- Sits on top of a monitor arm's swivel joint, between the turning barrel and the springs that set its drag. It must not turn with the barrel, or it would undo the screw above.
- Datum: the top of the barrel's plastic bush flange, 20 mm across, on which it rubs.
- The fixed pin in the middle ends in a hexagon 9 mm across flats, from 1 mm below the datum to 1.6 mm above it.
- Disc springs, 12.5 mm outside, stand on the washer on their rim and must never rest on the pin.
- Force: 900 N, up to 1,730 N with the springs flat. Friction drags on it with about 1.1 N m.
- It shows from above.
- 50,000 a year, one per arm.

The pin's hexagon is the only fixed thing within reach, so the washer has a hexagonal hole, 9.1 mm across flats. That slips on with 0.1 mm of play and holds the 1.1 N m.

It is 2 mm thick. The hexagon ends 1.6 mm above the rubbing face, so the springs stand 0.4 mm clear of the pin and all their force reaches the joint. The hole's corners lie on a circle of 10.5 mm, inside the springs' 12.5 mm rim, so the rim has metal under it all round.

The outside is 25 mm, which covers the 20 mm bush flange completely and spares its edge.

A flat part with one hole is pierced and blanked in a single stroke from S355 strip, then tumbled to take off the burr and blackened.

The model, in CadQuery:

```python
"""Swivel washer."""

import math

import cadquery as cq

SWIVEL_HEX, SWIVEL_WASHER = (9, 2.6), (25, 2)  # the hexagon keeps the washer, and so the screw, from turning with the barrel


def hexagon(flats, z, amount):
    return cq.Workplane("XY", origin=(0, 0, z)).polygon(6, flats / math.cos(math.pi / 6)).extrude(amount)


d, t = SWIVEL_WASHER
washer = cq.Workplane("XY").circle(d / 2).extrude(t).cut(hexagon(SWIVEL_HEX[0] + 0.1, 0, t))

result = washer
```
